This long cap guards the glass tip of a pocket pH meter and keeps it moist. Downwards from the meter's seam, where the outside must meet a 31.6 × 24.6 mm oval, the cap finds a 7 mm spigot (28.4 × 21.4 mm at the seam, its front and back leaning in 1.5° and its sides 3.3°) with two snap beads 4.2 mm down and 21.9 mm over their crests, then a tapered collar to 21 mm (20.9 mm over its ribs at the top, 20.3 mm where they end at 18.2 mm, and 19.5 mm at its lower end), then a 12 mm electrode whose tip is at 64 mm. The tip must sink 2 mm into a soaked foam disc, 13.2 mm across and 6 mm thick, and a silicone sleeve of 13.6 mm bore has to be held round that disc. It should come off at 5 to 20 N and carry a 9.7 mm wide black strip up its front, and 30,000 are made a year.

The tip at 64 mm, 4 mm of foam left under it and a 2 mm floor make the cap 70 mm long. It tapers to 21 mm wide at the foot, so an ABS moulding with 1.5 mm walls draws straight off its core, all but the snap grooves and the well's barb.

The mouth has 0.1 mm of play on the spigot. Two shallow grooves take the beads, which bite 0.24 mm each and still 0.13 mm at the rim. That is little enough for the grooves to strip off the core without slides. The pull has to be tested.

A round well stands 8 mm up from the floor. Its 12.4 mm bore squeezes the foam by 0.4 mm a side. Outside, its rim starts at the sleeve's own 13.6 mm, so the sleeve goes on easily, then widens to a 14.8 mm barb with 14.4 mm below it, which stretches the silicone and holds it without glue. The barb is an undercut of 0.22 mm a side, and it can't strip while steel fills the well's bore. The mould therefore needs a separate core pin in the bore that draws back 8 mm first; the rim can then give inwards by the 3% that the barb asks.

On the front, two small beads frame a 10 mm wide seat for a decorative strip.

CAD program (build123d, mm):

```python
"""Electrode cap. Heights count up from its foot, so the meter's seam is at CAP_H; the front faces -Y."""

from math import radians, sqrt, tan
from build123d import *

CAP_H = 70
SEAM_W = 31.6
DEPTH = 24.6
CAP_ROWS = [(0, 21), (10, 21.6), (21, 22.5), (32, 24), (42, 26.2), (53, 28.7), (63, 30.8), (CAP_H, SEAM_W)]
FOOT_R = 1.8
SEAM_BREAK = 0.15
CROWN_R, SIDE_R, CORNER_R = 110, 30, 7  # arcs of the cross-section
CAP_LEAN = 1.5
CAP_WALL = 1.5
FLOOR = 2
INSIDE_R = 0.6
BAND_W = 10
BAND_START = 1.8
BEAD_W = 1
BEAD_H = 0.35
BEAD_R = 0.35
RECESS = 0.2
SNAP_R, SNAP_ARC, SNAP_BITE, SNAP_Z = 2, 50, 0.24, 4.2  # two beads, 0.26 over the cap's mouth together
WELL_D = 12.4
WELL_WALL = 1
WELL_H = 8
BARB = 0.22
WELL_GRIP = 0.4
LEAN = tan(radians(CAP_LEAN))
SEAT = DEPTH / 2 - RECESS
SNAP_Y = DEPTH / 2 - SNAP_Z * LEAN - CAP_WALL + SNAP_BITE
CAP_FACE = Pos(0, CAP_H * LEAN - SEAT, 0) * Rot(90 + CAP_LEAN, 0, 0)


def cap_depth(z):
    return DEPTH - 2 * (CAP_H - z) * LEAN


def section(width, depth=DEPTH, inset=0):
    """The housing's cross-section: crowned front and back, bowed sides, round corners."""
    crown, side, x, y = CROWN_R - inset, SIDE_R - inset, 0, 0
    for _ in range(12):
        x = width / 2 - SIDE_R + sqrt(side**2 - y**2)
        y = depth / 2 - CROWN_R + sqrt(crown**2 - x**2)
    corners = [(x, y), (x, -y), (-x, -y), (-x, y), (x, y)]
    with BuildSketch() as oval:
        with BuildLine():
            for start, end, radius in zip(corners, corners[1:], [side, crown] * 2):
                RadiusArc(start, end, radius)
        make_face()
        fillet(oval.vertices(), CORNER_R - inset)
    return oval.sketch


def lofted(rows):
    """A solid through sections (z, width, depth, inset)."""
    with BuildPart() as form:
        for z, *sizes in rows:
            with BuildSketch(Plane.XY.offset(z)):
                add(section(*sizes))
        loft()
    return form.part


def turned(*profile):
    """A solid of revolution through points (r, z)."""
    with BuildPart() as form:
        with BuildSketch(Plane.XZ):
            Polygon(*profile, align=None)
        revolve(axis=Axis.Z)
    return form.part


def snap_beads(reach):
    """Two lens-shaped beads whose crests lie so far before and behind the middle."""
    with BuildPart() as beads:
        with BuildSketch(Plane.XZ.rotated((0, 0, 90 - SNAP_ARC / 2))):
            with Locations((reach - SNAP_R, 0)):
                Circle(SNAP_R)
            with Locations((reach, 0)):
                Rectangle(1, 2 * SNAP_R, mode=Mode.INTERSECT)
        revolve(axis=Axis.Z, revolution_arc=SNAP_ARC)
        mirror(about=Plane.XZ)
    return beads.part


with BuildPart() as room:
    add(lofted([(z, w, cap_depth(z), CAP_WALL) for z, w in CAP_ROWS]))
    split(bisect_by=Plane.XY.offset(FLOOR))
    fillet(room.faces().sort_by(Axis.Z)[0].edges(), INSIDE_R)
with BuildPart() as cap:
    add(lofted([(z, w, cap_depth(z)) for z, w in CAP_ROWS]))
    fillet(cap.faces().sort_by(Axis.Z)[0].edges(), FOOT_R)
    chamfer(cap.faces().sort_by(Axis.Z)[-1].edges(), SEAM_BREAK)
    add(room.part, mode=Mode.SUBTRACT)
    with Locations((0, 0, CAP_H - SNAP_Z)):
        add(snap_beads(SNAP_Y), mode=Mode.SUBTRACT)
    # well for the pad, with a tapered rim and a barb for the sleeve
    inner, outer, lean, rim = WELL_D / 2, WELL_D / 2 + WELL_WALL, WELL_H * tan(radians(1)), FLOOR + WELL_H
    add(turned((inner - lean, FLOOR), (outer + lean, FLOOR), (outer, rim - 2.2), (outer + BARB, rim - 2), (outer - WELL_GRIP, rim), (inner, rim)))
    # beads, and the inlay's seat between them
    across = Plane(CAP_FACE * Rot(-90, 0, 0))
    with BuildSketch(across):
        Rectangle(BAND_W, 1, align=(Align.CENTER, Align.MAX))
    extrude(amount=2 * CAP_H, mode=Mode.SUBTRACT)
    with BuildSketch(across.offset(BAND_START)) as beads:
        edge, crest = BAND_W / 2, -RECESS - BEAD_H
        half = [(edge, 0), (edge + 0.22, crest), (edge + BEAD_W - 0.15, crest), (edge + BEAD_W + 0.5, 1)]
        Polygon(*half, *[(-x, y) for x, y in reversed(half)], align=None)
        fillet(beads.vertices().group_by(Axis.Y)[0], BEAD_R)
    extrude(amount=CAP_H)
    split(bisect_by=Plane.XY.offset(CAP_H), keep=Keep.BOTTOM)

result = cap.part
```
